Under a tilting frame hangs the motor of the innermost axis. Design the case that holds its stator and closes it in. Depths run from the frame's underside, away from the frame.

The frame offers a 196 mm bore, and twelve M3 threads at radius 105.5; its flat is 240 mm wide. The stator is 170 mm outside with a 25 mm stack at depth 14 to 39; its windings stand out 10 mm at both ends, up to 162 mm diameter. A plate with the read heads, 185.5 mm across, seats at depth 51 on six M3 screws at radius 89. A lid with eight M3 screws at radius 96 closes the case at depth 104. Cables of 7, 5 and 3 mm must pass the stator. On the end that enters the frame, an M4 screw at radius 90, a quarter turn from these cables, holds the lug of the protective earth. Peak torque is 20 N m, and the case also leads away the motor's heat. 30 a year.

Everything here is concentric, so the case is turned from 6061 tube, which also conducts the stator's heat. It is anodised black, and scraped bare under the earth's lug, as the anodising insulates.

A 195.9 mm spigot, 5 mm long, centres it in the frame. The flange is 220 × 10 mm and stays within the frame's flat. The stator stands in a 170.15 mm seat against a 164 mm ledge that clears the windings, and is bonded there. At 20 N m the bond carries 235 N over some 12,000 mm², about 0.02 MPa, so no screws are needed.

At depth 51 the bore steps to 186 mm, and that step seats the read-head plate. Outside, the body is 204 mm, which leaves 9 mm of wall for the lid's threads. A milled channel, 40 mm wide, runs past the stator seat. It reaches 11 mm beyond the seat, enough for the 7 mm cable, and leaves at its corners 5 mm of wall in the body and 1 mm at the spigot, which only centres the case.

The model, in build123d:

```python
"""Spin housing. The frame's underside lies at z = 114, and depths run from there along +z."""

import math
from dataclasses import dataclass
from build123d import *

PITCH = {3: 0.5, 4: 0.7, 5: 0.8, 6: 1.0, 8: 1.25, 10: 1.5, 16: 2.0}
CORE = {3: 2.5, 4: 3.3, 5: 4.2, 6: 5.0, 8: 6.8, 10: 8.5, 16: 14.0}
CLEARANCE = {3: 3.4, 4: 4.5, 5: 5.5, 6: 6.6, 8: 9.0, 10: 11.0}
COUNTERBORE = {3: 6.5, 4: 8.0, 5: 9.5, 6: 11.0, 8: 14.5, 10: 18.0}
SINK = 2.24  # head of an ISO 10642 screw, in diameters
CAP = "ISO4762"
FLUSH = "ISO10642"
HERE = Location()
FLIP = Rot(180, 0, 0)
BELOW = (Align.CENTER, Align.CENTER, Align.MAX)


@dataclass(frozen=True, eq=False)
class Screws:
    """A set of screws across one joint face, whose +z points to their heads."""
    m: int
    length: float
    grip: float  # from the joint face up to the head's seat
    face: Location
    places: list
    kind: str = CAP
    sunk: float = 0  # depth of the counterbore
    through: float = 0  # thickness of the tapped piece, where it is tapped right through

    @property
    def tapped(self):
        return self.length - self.grip + 2 * PITCH[self.m]

    @property
    def drilled(self):
        return self.tapped + 2 * PITCH[self.m]

    def spots(self, frame=HERE, lift=0):
        return [frame * self.face * Pos(x, y, lift) for x, y in self.places]


def polar(radius, angle):
    return radius * math.cos(math.radians(angle)), radius * math.sin(math.radians(angle))


def circle(radius, count, start=0):
    return [polar(radius, start + k * 360 / count) for k in range(count)]


def up(z):
    return Pos(0, 0, z)


def down(z):
    return Pos(0, 0, z) * FLIP


LEAD_IN = 0.5
SEAT_PLAY = 0.1  # comes off a spigot in a milled bore
BOND = 0.15  # room for epoxy round a stator
RETAINER_FACE = -10
THREAD_PITCH = 2
RELIEF_W = 4
TAIL_LONG = 6
STATOR_LEDGE = 3
PLATE_T = 7
CAN_LIP = 3
SCALE_LIFT = 3
HEAD_GAP = 0.8
BOARD = (64, 26, 1.6)
BOARD_POST = 8


@dataclass(frozen=True, eq=False)
class Drive:
    bore: float  # the pair of angular contact bearings, back to back
    outer: float
    width: float
    balls: int
    spacer: float
    shoulder: float  # abutment diameters on the shaft and in the sleeve
    lip: float
    nut: tuple  # outside diameter, height
    sleeve: float
    seat: tuple  # the sleeve's flange: diameter, from, to
    tail: float  # the shaft's spigot for the hub
    passage: float  # the shaft's bore
    stator: float
    gap: float
    rotor: float
    stack: float
    stack_from: float
    slots: int
    poles: int
    cavity: float  # the hub's bore
    hub_flange: float
    scale: float  # the encoder ring
    face: float  # where the read heads and the stay stand
    hub_end: float
    slip: tuple  # barrel diameter, barrel length, stub diameter, circuits
    stay: tuple  # reach along y, height of its posts
    rated: float
    peak: float
    speed: float
    board_drop: float = 0  # how far under the face the board's posts stand

    @property
    def pair(self):
        return 2 * self.width + self.spacer

    @property
    def relief(self):
        return self.thread_start - RELIEF_W

    @property
    def thread_start(self):
        return self.pair + 1

    @property
    def thread_end(self):
        return self.pair + self.nut[1] + THREAD_PITCH

    @property
    def end(self):
        return self.thread_end + TAIL_LONG

    @property
    def stack_to(self):
        return self.stack_from + self.stack

    @property
    def can_end(self):
        return self.stack_to + CAN_LIP

    @property
    def scale_from(self):
        return self.face + SCALE_LIFT

    @property
    def head_x(self):
        return self.scale / 2 + HEAD_GAP

    @property
    def board_y(self):
        return self.scale / 2 + 2.5 + BOARD[1] / 2

    @property
    def board_z(self):
        return self.face - self.board_drop + BOARD_POST


AZIMUTH = Drive(bore=110, outer=170, width=28, balls=20, spacer=16, shoulder=124, lip=156, nut=(145, 19), sleeve=200, seat=(236, 12, 22), tail=104, passage=76,
                stator=260, gap=200, rotor=168, stack=25, stack_from=100, slots=48, poles=44, cavity=104, hub_flange=194, scale=150, face=144, hub_end=157,
                slip=(72, 175, 36, 78), stay=(-95, 20), rated=30, peak=60, speed=200)
TILT = Drive(bore=70, outer=110, width=20, balls=19, spacer=10, shoulder=78, lip=100, nut=(92, 12), sleeve=136, seat=(172, 30, 38), tail=64, passage=44,
             stator=190, gap=138, rotor=108, stack=100, stack_from=58, slots=36, poles=32, cavity=68, hub_flange=132, scale=150, face=171, hub_end=156,
             slip=(42, 125, 26, 56), stay=(98, 0), rated=64, peak=120, speed=400)
SPIN = Drive(bore=75, outer=115, width=20, balls=20, spacer=50, shoulder=84, lip=105, nut=(98, 13), sleeve=140, seat=(176, 52, 60), tail=64, passage=44,
             stator=170, gap=124, rotor=92, stack=25, stack_from=128, slots=36, poles=32, cavity=68, hub_flange=114, scale=115, face=172, hub_end=185,
             slip=(42, 80, 26, 32), stay=(-72, 20), rated=9, peak=20, speed=800)
PLATE_SCREWS = {AZIMUTH: Screws(5, 30, AZIMUTH.face - AZIMUTH.can_end, up(AZIMUTH.can_end), circle(135, 6)),
                TILT: Screws(4, 20, TILT.face - TILT.can_end, up(TILT.can_end), circle(99, 6)),
                SPIN: Screws(3, 14, PLATE_T, up(SPIN.face - PLATE_T), circle(89, 6, 45))}
EARTH_WASHER = (4.3, 8, 0.5)
EARTH_LUG = (4.3, 8, 1.6)
EARTH_SCREW = Screws(4, 8, EARTH_WASHER[2] + EARTH_LUG[2], HERE, [(0, 0)])
FRAME_TOP = 52
FRAME_BOTTOM = -72
FRAME_MOUTH_D = 196
SPIN_Z = FRAME_TOP + RETAINER_FACE
SPIN_CHANNEL = -45  # the cables pass the stator at this angle
CASE_FROM, CASE_TO, CASE_D, CASE_FLANGE_D, CASE_FLANGE_T, CASE_SPIGOT = SPIN_Z - FRAME_BOTTOM, 218, 204, 220, 10, 5  # the black spin housing
CASE_BORE = 186
CHANNEL_W, CHANNEL_FROM, CHANNEL_TO, CHANNEL_R = 40, 72, 96, 7
EARTH_IN_SPIN = Rot(0, 0, SPIN_CHANNEL - 90) * down(CASE_FROM - CASE_SPIGOT) * Pos(90, 0) * Rot(0, 0, -90)  # on the end of the housing's spigot
CASE_SCREWS = Screws(3, 16, CASE_FLANGE_T, up(CASE_FROM), circle(105.5, 12))
CASE_LID_SCREWS = Screws(3, 10, 4.5, up(CASE_TO), circle(96, 8, 22.5), sunk=3.5)


def outline(*points, edge=LEAD_IN):
    """The half section of a round piece from its corners (diameter, z[, chamfer]). Outside corners get a lead-in."""
    spots = [Vector(p[0] / 2, p[1]) for p in points]
    turning = sum(a.cross(b).Z for a, b in zip(spots, spots[1:] + spots[:1]))
    broken = []
    for k, (spot, point) in enumerate(zip(spots, points)):
        back, on = (spots[k - 1] - spot).normalized(), (spots[(k + 1) % len(spots)] - spot).normalized()
        outside = on.cross(back).Z * turning > 0 and spot.X > 0 and abs(on.dot(back)) < 0.1
        size = point[2] if len(point) > 2 else edge * outside
        broken += [spot + back * size, spot + on * size] if size else [spot]
    with BuildSketch(Plane.XZ) as half:
        Polygon(*broken, align=None)
    return half.sketch


def bore(spots, *steps, point=False):
    """Cuts a stepped hole at each spot. steps: (diameter, from, to), from the top down; point: it ends in the drill's cone."""
    wall = [p for d, top, bottom in steps for p in ((d, top), (d, bottom))]
    tool = revolve(outline((0, wall[0][1]), *wall, (0, wall[-1][1] - point * 0.18 * wall[-1][0]), edge=0), Axis.Z, mode=Mode.PRIVATE)
    with Locations(*spots):
        add(tool, mode=Mode.SUBTRACT)


def tap(screws, *frames):
    spots = [spot for frame in frames or [HERE] for spot in screws.spots(frame)]
    if screws.through:
        bore(spots, (screws.m, 0, -screws.through))
    else:
        bore(spots, (screws.m, 0, -screws.tapped), (CORE[screws.m], -screws.tapped, -screws.drilled), point=True)


def clear(screws, *frames, under=0):
    """Clearance holes with their counterbores or countersinks; under: how far they run on below the joint face."""
    spots, hole = [spot for frame in frames or [HERE] for spot in screws.spots(frame)], CLEARANCE[screws.m]
    sink = [(COUNTERBORE[screws.m], screws.grip + screws.sunk, screws.grip)] if screws.sunk else []
    bore(spots, *sink, (hole, screws.grip, -under))
    if screws.kind == FLUSH:
        with Locations(*[spot * up(screws.grip) for spot in spots]):
            Cone(hole / 2, SINK * screws.m / 2, (SINK * screws.m - hole) / 2, align=BELOW, mode=Mode.SUBTRACT)


def spin_channel(to=CHANNEL_TO):
    """The cable way beside the spin stator."""
    with BuildSketch() as channel:
        with Locations(Rot(0, 0, SPIN_CHANNEL) * Pos((CHANNEL_FROM + to) / 2, 0)):
            RectangleRounded(to - CHANNEL_FROM, CHANNEL_W, CHANNEL_R)
    return channel.sketch


tip, spigot, ledge, step = CASE_FROM - CASE_SPIGOT, FRAME_MOUTH_D - SEAT_PLAY, SPIN.stator - 2 * STATOR_LEDGE, SPIN.face - PLATE_T
with BuildPart() as housing:
    revolve(outline((ledge, tip), (spigot, tip), (spigot, CASE_FROM), (CASE_FLANGE_D, CASE_FROM), (CASE_FLANGE_D, CASE_FROM + CASE_FLANGE_T), (CASE_D, CASE_FROM + CASE_FLANGE_T), (CASE_D, CASE_TO),
                    (CASE_BORE, CASE_TO), (CASE_BORE, step), (SPIN.stator + BOND, step), (SPIN.stator + BOND, SPIN.stack_from), (ledge, SPIN.stack_from)), Axis.Z)
    extrude(up(tip) * spin_channel(), amount=CASE_TO - tip, mode=Mode.SUBTRACT)
    clear(CASE_SCREWS)
    tap(PLATE_SCREWS[SPIN])
    tap(CASE_LID_SCREWS)
    tap(EARTH_SCREW, EARTH_IN_SPIN)

result = housing.part
```
